Each corner of a welding table stands on a leg, 12,000 a year, which takes 1,145 N from a castor whose wheel trails its stem by 31 mm, and a quarter of a 200 N side push at the top, with little sway. From a datum at the foot, on the vertical line where the leg's two outer faces meet, the table top's underside rests at z = 791 mm and its edges wrap both faces down to z = 761 mm, with a 3 mm inside fold radius and 9 mm holes at z = 773 mm; the shelf's flanges lie 3 mm inboard of the outer faces, with 9 mm holes at z = 241 mm, and all holes are 26 mm from the datum line. The castor screws into a hexagonal socket, 19 mm across flats and 25 mm long, which is welded inside the foot with its axis 13.6 mm from both outer faces.

Two faces at right angles, 3 mm of thickness and an open inside for nuts and socket describe a rolled angle. I take 50 x 50 x 3 mm in S235, sawn to 791 mm, and powder coated once the socket is welded in, with its thread and lower face masked. Its centroid lies 13.6 mm from both faces, on the castor's axis, so the weight itself does not bend it. The wheel's trail does: 1,145 x 31 = 35 N m on a weakest section modulus of about 1,500 mm³ gives 24 MPa. The leg's share of the side push, 50 N over the table's height of 895 mm, adds at most 45 N m, or 30 MPa. That makes 54 MPa, against a yield point of 235 MPa. Strength would allow a smaller angle, but one of 40 mm has about half the stiffness against sway.

The two outer edges of the upper end are bevelled 2.5 mm, to lead the top on and fit its fold. That leaves a land 0.5 mm wide, about 47 mm² in all, which is ample here.

Both faces have the same 9 mm holes, drilled in a jig, so one leg fits any corner.

The part in CadQuery (millimetres):

```python
"""Leg. Rolled equal angle, its heel on the z axis. Both faces are drilled alike, so it fits any corner."""

import cadquery as cq

HEIGHT = 895
TOP_T = 3
TOP_BOLT_DROP = 21
LEG_W, LEG_T = 50, 3
LEG_BEVEL = 2.5  # leads the top on and clears its folds, so that it rests on the leg's end
BOLT_HOLE = 9  # ISO 273 medium, for M8
BOLT_GAUGE = 26  # from the heel of the angle; a socket spanner on one nut passes the other bolt's tip
SHELF_Z = 355
SHELF_BOLT_DROP = 13
LOCK_T = 1
CASTOR_H = 100  # from the floor to the seat of the lock washer, LOCK_T thick, under the leg
FOOT_Z = CASTOR_H + LOCK_T
LEG_L = HEIGHT - TOP_T - FOOT_Z
TOP_BOLT_Z, SHELF_BOLT_Z = HEIGHT - TOP_BOLT_DROP, SHELF_Z - SHELF_BOLT_DROP
LEG_HOLES = [SHELF_BOLT_Z - FOOT_Z, TOP_BOLT_Z - FOOT_Z]

leg = (
    cq.Workplane("XY")
    .polyline([(0, 0), (LEG_W, 0), (LEG_W, LEG_T), (LEG_T, LEG_T), (LEG_T, LEG_W), (0, LEG_W)])
    .close()
    .extrude(LEG_L)
    .faces(">Z")
    .edges("<X or <Y")
    .chamfer(LEG_BEVEL)
)
for plane in ("XZ", "YZ"):
    holes = (
        cq.Workplane(plane)
        .pushPoints([(BOLT_GAUGE, z) for z in LEG_HOLES])
        .circle(BOLT_HOLE / 2)
        .extrude(LEG_T, both=True)
    )
    leg = leg.cut(holes)

result = leg
```
